Inside the base of a robot, two 56 mm corrugated conduits roll in upright loops as the column turns. Something must guide them and keep them from rubbing the thin outer drum.

Heights are from the base's floor, radii from the upright axis:
- conduit centres run at radius 325 and 350, between heights 42 and 338;
- five cast lugs have their inner faces at radius 402, with M6 threads at height 10, at 0°, ±65° and ±130° from the front;
- the drum's inside narrows from radius 457 at height 82 to 402 at height 373;
- at the front, a strap inside the drum reaches in to radius 394, between heights 338 and 363;
- the rear 60° must stay open for the cables to enter;
- the conduits press lightly and slide with every turn; the place is dry;
- 800 a year.

A plain cylinder wall does the job: 2 mm galvanised sheet, laser-cut flat with its holes and then rolled to 388 mm inside radius. The zinc is already on the sheet, so no coating step follows.

The outer conduit reaches radius 378, which leaves 10 mm to the wall while it runs true. The wall covers 280° and leaves 80° open at the rear. It is 350 mm high. At that height the drum is still about 16 mm away.

The conduits' upper runs set the height. Their undersides lie at height 310, so a 290 mm wall would end 20 mm below them, and nothing would keep them off the drum. At 350 mm the edge lies 12 mm above their centres, where they reach out furthest.

The drum's strap sets the radius. Screwed straight to the lugs, the wall would reach out to radius 402, and so 8 mm into the strap. It therefore stands off the lugs on 12 mm spacers, which leaves at least 4 mm to the strap. The screws are M6 x 25, and reach 11 mm into the lugs.

Five 7 mm holes, 10 mm above the lower edge, meet the lugs. The screws enter from inside, so low button heads suit them. The upper edge needs no fixing, because the curve stiffens the sheet.

The model, in build123d:

```python
"""Cable track. The two conduits roll along it as the column turns, and spare the drum.

It stands off the base's lugs on 12 mm spacers, to pass inside the drum's strap.

Here y is the height above the base's floor, and x points to the front.
"""

from build123d import *

X = Vector(1, 0, 0)
Y = Vector(0, 1, 0)
TRACK_R, TRACK_HALF, TRACK_H, TRACK_T, TRACK_LUGS, TRACK_SCREW_Z = 388, 140, 350, 2, range(-130, 131, 65), 10  # its edge lies above the centres of the upper runs, at 338
BARREL_R = 250
GUARD_T = 2
UP = (Align.CENTER, Align.CENTER, Align.MIN)
CUT = Mode.SUBTRACT
HERE = Location()


def facing(way, x=0, y=0, z=0):
    """A frame at a point whose z looks along way."""
    return Location(Plane((x, y, z), x_dir=Y if abs(way.X) > 1e-6 else X, z_dir=way))


def outline(corners):
    """A sketch through corners (u, v) or (u, v, radius)."""
    with BuildSketch() as sketch:
        with BuildLine():
            Polyline([c[:2] for c in corners], close=True)
        make_face()
        for u, v, radius in (c for c in corners if len(c) == 3):
            fillet(sketch.vertices().sort_by_distance((u, v, 0))[0], radius)
    return sketch.face()


def oblong(u0, u1, v0, v1, radius=0):
    return [(u, v, radius) if radius else (u, v) for u, v in ((u0, v0), (u1, v0), (u1, v1), (u0, v1))]


def rods(d, start, end, at=HERE, spots=((0, 0),), mode=Mode.ADD):
    """Cylinders along the frame's z."""
    with Locations([at * Pos(u, v, min(start, end)) for u, v in spots]):
        Cylinder(d / 2, abs(end - start), align=UP, mode=mode)


def rolled(start, end, y0, y1, screws, r=BARREL_R, t=GUARD_T):
    """Sheet that is rolled about the y axis."""
    revolve(Rot(0, -start, 0) * outline(oblong(r, r + t, y0, y1)), Axis((0, 0, 0), -Y), end - start)
    for angle, y in screws:
        rods(7, r - 2, r + 5, Rot(0, -angle, 0) * facing(X, y=y), mode=CUT)


with BuildPart() as track:
    rolled(-TRACK_HALF, TRACK_HALF, 0, TRACK_H, [(a, TRACK_SCREW_Z) for a in TRACK_LUGS], TRACK_R, TRACK_T)

result = track.part
```
